Model builders hook their pushrods to an arm on the servo's output, and this one is for the long throws: linkage points from about 6 mm to beyond 10 mm off the axis, on both sides, for hooks of 0.7 mm wire. It pushes by thumb onto a 3.9 mm spline with 20 teeth, 2.0 mm long, and is held by a 1.4 x 4 mm screw with a 2.6 mm head. The spline rises from a well 5.7 mm wide at its floor and 1.0 mm deep, and the arm must sweep clear of the well's rim. The servo can put 59 mN m into it. One goes in each kit, 500,000 a year.

A thumb-fit spline wants a plastic that gives a little and does not crack, so the horn is PA6, injection moulded and gated on the hub, where it is thickest.

The hub is 5.5 mm across, so it enters the well. Its splined socket is 1.8 mm deep and 0.02 mm tight, with a flared mouth. The horn seats on the spline's end, and the hub stops 0.2 mm above the well's floor. The arms then pass 1.5 mm over the rim. The screw clamps a 0.8 mm web from a 3.0 mm recess.

Each arm has four 0.8 mm holes, at 5.7, 7.7, 9.7 and 11.7 mm. The arms are 0.9 mm thick and taper toward the tips, as the bending does. With the load on the outer hole the force is 59 / 11.7 = 5 N. Where the arm leaves the hub it is 4.7 mm wide, and that gives 5 x 9 / 3.4 mm³ = 13 MPa, which nylon carries easily.

The model, in build123d:

```python
"""Long horn, drawn upside down: Z runs from the arms' outer face toward the servo, and the socket opens at the top."""

import math
from build123d import *

DRAFT = 0.5  # degrees; the hub narrows toward its socket end
LEAD_IN = 0.2
HORN_PRESS = 0.02  # a horn pushes on by thumb and stays
SPLINE_D, SPLINE_ROOT_D, SPLINE_TEETH = 3.9, 3.55, 20
HUB_D = 5.5
HUB_H = 3.2
ARM_T = 0.9
SOCKET_DEPTH, HORN_WEB, HORN_HOLE_D, HORN_RECESS_D = 1.8, 0.8, 1.5, 3.0
LINK_HOLE_D, LINK_PITCH, LINK_FIRST = 0.8, 2.0, 4.0  # linkage holes
UP = (Align.CENTER, Align.CENTER, Align.MIN)


def level(z):
    return Plane.XY.offset(z)


def polar(r, angle):
    return r * math.cos(math.radians(angle)), r * math.sin(math.radians(angle))


def serration(play=0.0):
    """The 3.9 mm, 20-tooth output spline."""
    step, tip_r, root_r = 360 / SPLINE_TEETH, (SPLINE_D + play) / 2, (SPLINE_ROOT_D + play) / 2
    tooth = [(root_r, -0.4), (tip_r, -0.1), (tip_r, 0.1), (root_r, 0.4)]
    with BuildSketch() as outline:
        Polygon([polar(r, (k + part) * step) for k in range(SPLINE_TEETH) for r, part in tooth], align=None)
    return outline.sketch


def edges_at(part, z):
    return part.edges().filter_by(Plane.XY).filter_by_position(Axis.Z, z - 0.001, z + 0.001)


arms = (0, 180)
reach = 11.7
root_r = 2.65
tip_r = 1.4
hub_h = HUB_H

lean = math.degrees(math.acos((root_r - tip_r) / reach))
(root_x, root_y), (tip_x, tip_y) = polar(root_r, lean), polar(tip_r, lean)
holes = [reach - k * LINK_PITCH for k in range(int((reach - LINK_FIRST) / LINK_PITCH) + 1)]
with BuildPart() as part:
    with BuildSketch():
        Circle(root_r)
        with Locations([Rot(Z=angle) for angle in arms]):
            Polygon((root_x, -root_y), (reach + tip_x, -tip_y), (reach + tip_x, tip_y), (root_x, root_y), align=None)
        with Locations([polar(reach, angle) for angle in arms]):
            Circle(tip_r)
        with Locations([polar(r, angle) for angle in arms for r in holes]):
            Circle(LINK_HOLE_D / 2, mode=Mode.SUBTRACT)
    extrude(amount=ARM_T)
    with BuildSketch():
        Circle(HUB_D / 2)
    extrude(amount=hub_h, taper=DRAFT)
    fillet(edges_at(part, hub_h), LEAD_IN)
    extrude(level(hub_h) * serration(-HORN_PRESS), -SOCKET_DEPTH, mode=Mode.SUBTRACT)
    with Locations((0, 0, hub_h - 0.35)):
        Cone(SPLINE_ROOT_D / 2 - 0.05, SPLINE_D / 2 + 0.12, 0.35, align=UP, mode=Mode.SUBTRACT)
    with Locations(Plane.YX):
        CounterBoreHole(HORN_HOLE_D / 2, HORN_RECESS_D / 2, hub_h - SOCKET_DEPTH - HORN_WEB, hub_h)

result = part.part
```
